- Closes the top of a clean gas chamber and carries the fixed end of a bellows.
- Datum: the body's flat seal ledge; heights run up.
- Body: ledge from 17.5 to 20.5 diameter, inside a 20.5 register 1.0 deep.
- Bonnet: flat face 2.0 up, with a 15 mm bore above it. It clamps with 10.5 to 14 kN.
- Bellows: 12 mm outside, working folds below, a plain 1.4 cuff ending 10.0 up. Weld gas tight.
- A guide bushing rests 9.2 up; it has a 13.3 recess, 1.3 high, over the weld.
- The joint to the body must seal helium without a separate gasket.
- Vacuum to 34.4 bar. Replaced whenever that joint is remade.
- 4,000 a year.

With no gasket allowed, the ring itself must yield into the ledge. It has a raised bead on a 19 mm circle with a crest 0.25 mm wide, 14.9 mm² in all. The lowest clamp, 10.5 kN, puts 700 MPa on it, enough to flatten 316L. A crest as wide as the whole ledge would see about 120 MPa and stay rough. The crest works once, which suits a ring that is replaced.

A 20.45 mm rim centres it in the register. The hub, 14.95 mm outside, reaches up into the bonnet and gives the bellows length there. Its 13.2 mm bore stays 0.6 mm clear of the folds, then narrows to 12 mm to centre the cuff.

At the top a lip 0.35 mm thick and 0.8 mm high lies flush with the cuff for an edge weld. The ring is turned from bar: lip, hub, rim and cuff seat in one chucking, then the bead.

The model, in FreeCAD:

```python
"""Weld ring."""

import FreeCAD as App
import Part
from FreeCAD import Vector
from math import radians, tan

PLAY, EDGE = 0.05, 0.3
DRILL_POINT = 140
REGISTER_D = 20.5
BELLOWS_OD = 12
CUFF_L = 1.4
LIP_T, LIP_H = 0.35, 0.8  # the bellows' cuff lies flush with this thin lip, so that an edge weld takes all its plies
RING_T, RING_HUB_H, RING_BORE = 2, 9.2, 13.2
LAND_D, LAND_W, LAND_H = 19, 0.25, 0.2  # the body seal: 50 N m on the bonnet nut flattens this bead's crest on the body's ledge
BONNET_BORE = 15


def cone(large, small=0, angle=DRILL_POINT):
    """Height of a cone between two diameters."""
    return (large - small) / 2 / tan(radians(angle / 2))


def half_section(*points):
    """The face to revolve about Z, from (diameter, height) corners."""
    corners = [Vector(d / 2, 0, z) for d, z in points]
    return Part.Face(Part.makePolygon(corners + corners[:1]))


rim, hub, lip, root = REGISTER_D - PLAY, BONNET_BORE - PLAY, BELLOWS_OD + 2 * LIP_T, LAND_W + 2 * LAND_H
top = RING_HUB_H + LIP_H
# the bellows reaches up through its hub
ring = half_section((RING_BORE, LAND_H), (LAND_D - root, LAND_H), (LAND_D - LAND_W, 0), (LAND_D + LAND_W, 0), (LAND_D + root, LAND_H),
                    (rim, LAND_H), (rim, RING_T), (hub, RING_T), (hub, RING_HUB_H - EDGE), (hub - 2 * EDGE, RING_HUB_H),
                    (lip, RING_HUB_H), (lip, top), (BELLOWS_OD, top), (BELLOWS_OD, top - CUFF_L),
                    (RING_BORE, top - CUFF_L - cone(RING_BORE, BELLOWS_OD, 90))).revolve(Vector(0, 0, 0), Vector(0, 0, 1), 360)

result = ring
Part.show(result)
```
